- The strip in a progressive die stops slightly off its place after each feed. This pin enters a 6 mm hole in the strip and pulls it true before it is clamped.
- Strip: mild steel, 1.2 mm thick. Wanted play in the hole: 0.02 mm.
- All depths are from the back of the 22 mm punch plate that carries the pin. A hardened plate closes its back.
- A sprung stripper, 28 mm thick, has its back at 54 mm and its strip face at 82 mm at rest. It moves up to 13 mm towards the punch plate.
- The pin passes the stripper in a 6.1 mm bore, widened to 11 mm for the first 13 mm from the back.
- The strip must drop off the pin by little more than its own weight when the die opens.
- Sideways load from the strip only, no cutting. Oil mist, up to 60 strokes a minute.
- Nine per die, 108 a year.

The locating end is 5.98 mm, 0.02 mm less than the hole. Its full diameter ends 0.6 mm beyond the stripper face, half the strip's thickness. That centres the strip before the stripper clamps it, yet leaves little length for the strip to hang on. A cone then runs to a 4 mm tip, 3 mm beyond the face, and gathers a strip up to about 1 mm out of place.

The rest is thicker for stiffness. A 10 mm shank is nearly eight times as stiff in bending as a 6 mm one, (9.97 / 5.98)⁴ = 7.7. It narrows between 45 and 52 mm and ends in a 10 mm radius, so the neck has no sharp corner. With the stripper fully back, the neck still fits its 11 mm recess.

The shank is 10.02 mm in the punch plate, a press fit in a 10 mm hole. A 13 mm head, 5 mm thick, is trapped by the plate behind.

O1, turned, hardened to 58 HRC and ground, stands up to the rubbing.

CAD program (FreeCAD, mm):

```python
"""Pilot."""

import math

import FreeCAD as App
import Part
from FreeCAD import Vector

SHOE_T = 50
RISER_T, BACKING_T, HOLDER_T, GAP, STRIPPER_T = 20, 20, 22, 32, 28
BACKING_Z = SHOE_T + RISER_T
HOLDER_Z = BACKING_Z + BACKING_T
STRIPPER_Z = HOLDER_Z + HOLDER_T + GAP
FACE_Z = STRIPPER_Z + STRIPPER_T
STRIP_T = 1.2
SHANK_PRESS = 0.02
PLAY = 0.03
HEAD_H = 5
HEAD_ROUND = 0.5
SHANK_D, SHANK_L, PUNCH_HEAD_D, NECK_L, NECK_ROUND = 10, 52, 13, 7, 10
SMALL_D = 6
PILOT_LEAD, PILOT_LAND = 3, STRIP_T / 2  # proud of the stripper: the tip, and the full diameter, which locates the strip before it is clamped
PILOT_D, PILOT_L, PILOT_TIP_D = SMALL_D - 0.02, FACE_Z + PILOT_LEAD - HOLDER_Z, 4


def shank_profile(point_d):
    seat = SHANK_D + SHANK_PRESS
    return [(PUNCH_HEAD_D, 0), (PUNCH_HEAD_D, HEAD_H), (seat, HEAD_H), (seat, HOLDER_T), (SHANK_D - PLAY, HOLDER_T + 1),
            (SHANK_D - PLAY, SHANK_L - NECK_L), (point_d, SHANK_L)]


def shank_blends(point_d):
    return [((SHANK_D + SHANK_PRESS, HEAD_H), HEAD_ROUND), ((point_d, SHANK_L), NECK_ROUND)]


PILOT_PROFILE = [*shank_profile(PILOT_D), (PILOT_D, PILOT_L - PILOT_LEAD + PILOT_LAND), (PILOT_TIP_D, PILOT_L)]


def turned(profile, blends=()):
    """A solid of revolution about z, from (diameter, z) corners; blends are (corner, radius)."""
    points = [Vector(d / 2, 0, z) for d, z in profile]
    radii = dict(blends)
    edges = []
    last = points[0]
    for i in range(1, len(points)):
        corner = points[i]
        if profile[i] in radii:
            radius = radii[profile[i]]
            back = (points[i - 1] - corner).normalize()
            ahead = (points[i + 1] - corner).normalize()
            half_angle = back.getAngle(ahead) / 2
            setback = radius / math.tan(half_angle)
            start = corner + back * setback
            end = corner + ahead * setback
            middle = corner + (back + ahead).normalize() * (radius / math.sin(half_angle) - radius)
            edges.append(Part.LineSegment(last, start).toShape())
            edges.append(Part.Arc(start, middle, end).toShape())
            last = end
        else:
            edges.append(Part.LineSegment(last, corner).toShape())
            last = corner
    edges.append(Part.LineSegment(last, points[0]).toShape())
    half = Part.Face(Part.Wire(edges))
    return half.revolve(Vector(0, 0, 0), Vector(0, 0, 1), 360)


profile = PILOT_PROFILE
blends = shank_blends(PILOT_D)

result = turned([(0, profile[0][1]), *profile, (0, profile[-1][1])], blends)
Part.show(result)
```
